A hand ratchet needs a pawl with three settings: drive one way, drive the other, and clear of the wheel. The driver sets it with a thumb, often in gloves.

Measure from the wheel's axis. The pawl swings on a 10 mm pin at 54 mm, in a slot 20 mm wide whose root is at 73 mm. The fork is about 50 mm wide. The wheel is 65 mm across, with 16 gaps 6 mm deep that narrow from 8 mm at the mouth to 4 mm at the root, before their corners are rounded.

A 12 mm ball, pushed by 20 to 37 N, comes out of the slot's root on the centre line to hold the setting; its centre rests near 73.6 mm and can retreat 2.2 mm. The pawl passes about 5 kN from pin to tooth. Expect grit and salt. We need 20,000 a year and can't machine after hardening.

One rocker with a tip on each arm gives both driving directions. It swings about 31° either way from neutral, where it stands 11.5 mm clear of the teeth.

The arms measure about 67 mm across, so each stands some 8 mm outside the fork for a gloved thumb. The tips are wedges rounded to 2 mm, which enter the narrowing gaps without a knife edge.

Three hollows on the back take the ball. The middle one holds neutral; the outer two are ramps, so the ball gives way as a tooth lifts the tip and then pushes it back. 

At 5 kN on a small tip the pawl must be hard: 42CrMo4, forged to outline with 3° of draft and hardened to 46 HRC. The hole is drilled first, at 10.3 mm, to leave play after the quench. The body is 16 mm thick, with a 19 mm hub to keep it square in the slot.

The model, in FreeCAD:

```python
"""Pawl, in neutral. The origin is on the pin's axis, at mid-thickness; the wheel's axis is at y = 54, and the ball is on the -y side."""

import math

import FreeCAD as App
import Part
from FreeCAD import Vector

TOOTH_DRAFT = 3
TOOTH_EDGE = 1.2
PAWL_W = 16
PAWL_HALF = [(3, -16.5, 2), (8, -9, 4), (16, -7.5, 10), (34, 6, 4), (31, 21, 2), (21, 10, 12)]
PAWL_NEUTRAL, PAWL_BOSS_D, PAWL_BOSS_W, PAWL_HOLE = (0, -14, 2), 16, 19, 10.3  # middle hollow and hub


def outline(*corners, z=0, inset=0):
    """A wire at height z through counterclockwise corners (x, y, radius), moved inwards by inset."""
    points = [Vector(x, y, z) for x, y, r in corners]
    arcs = []
    for i, (x, y, r) in enumerate(corners):
        point = points[i]
        before = (point - points[i - 1]).normalize()
        after = (points[(i + 1) % len(points)] - point).normalize()
        half_turn = before.getAngle(after) / 2
        trim = r * math.tan(half_turn)
        places = [
            (point - before * trim, before),
            (point + (after - before).normalize() * (r / math.cos(half_turn) - r), (before + after).normalize()),
            (point + after * trim, after),
        ]
        arcs.append([p + Vector(-d.y, d.x, 0) * inset for p, d in places])
    edges = []
    for i, (start, middle, end) in enumerate(arcs):
        edges.append(Part.Arc(start, middle, end).toShape())
        edges.append(Part.LineSegment(end, arcs[(i + 1) % len(arcs)][0]).toShape())
    return Part.Wire(edges)


def make_pawl_forging():
    corners = [PAWL_NEUTRAL, *PAWL_HALF, *[(-x, y, r) for x, y, r in PAWL_HALF[::-1]]]
    inset = PAWL_W / 2 * math.tan(math.radians(TOOTH_DRAFT))
    half = Part.makeLoft([outline(*corners), outline(*corners, z=PAWL_W / 2, inset=inset)], True, True)
    half = half.makeFillet(TOOTH_EDGE, [e for e in half.Edges if e.BoundBox.ZMin > PAWL_W / 4])
    boss_h = (PAWL_BOSS_W - PAWL_W) / 2
    boss = Part.makeCone(PAWL_BOSS_D / 2, PAWL_BOSS_D / 2 - boss_h, boss_h, Vector(0, 0, PAWL_W / 2))
    half = half.fuse(boss)
    return half.fuse(half.mirror(Vector(0, 0, 0), Vector(0, 0, 1))).removeSplitter()


hole = Part.makeCylinder(PAWL_HOLE / 2, PAWL_BOSS_W + 2, Vector(0, 0, -PAWL_BOSS_W / 2 - 1))
result = make_pawl_forging().cut(hole)
Part.show(result)
```
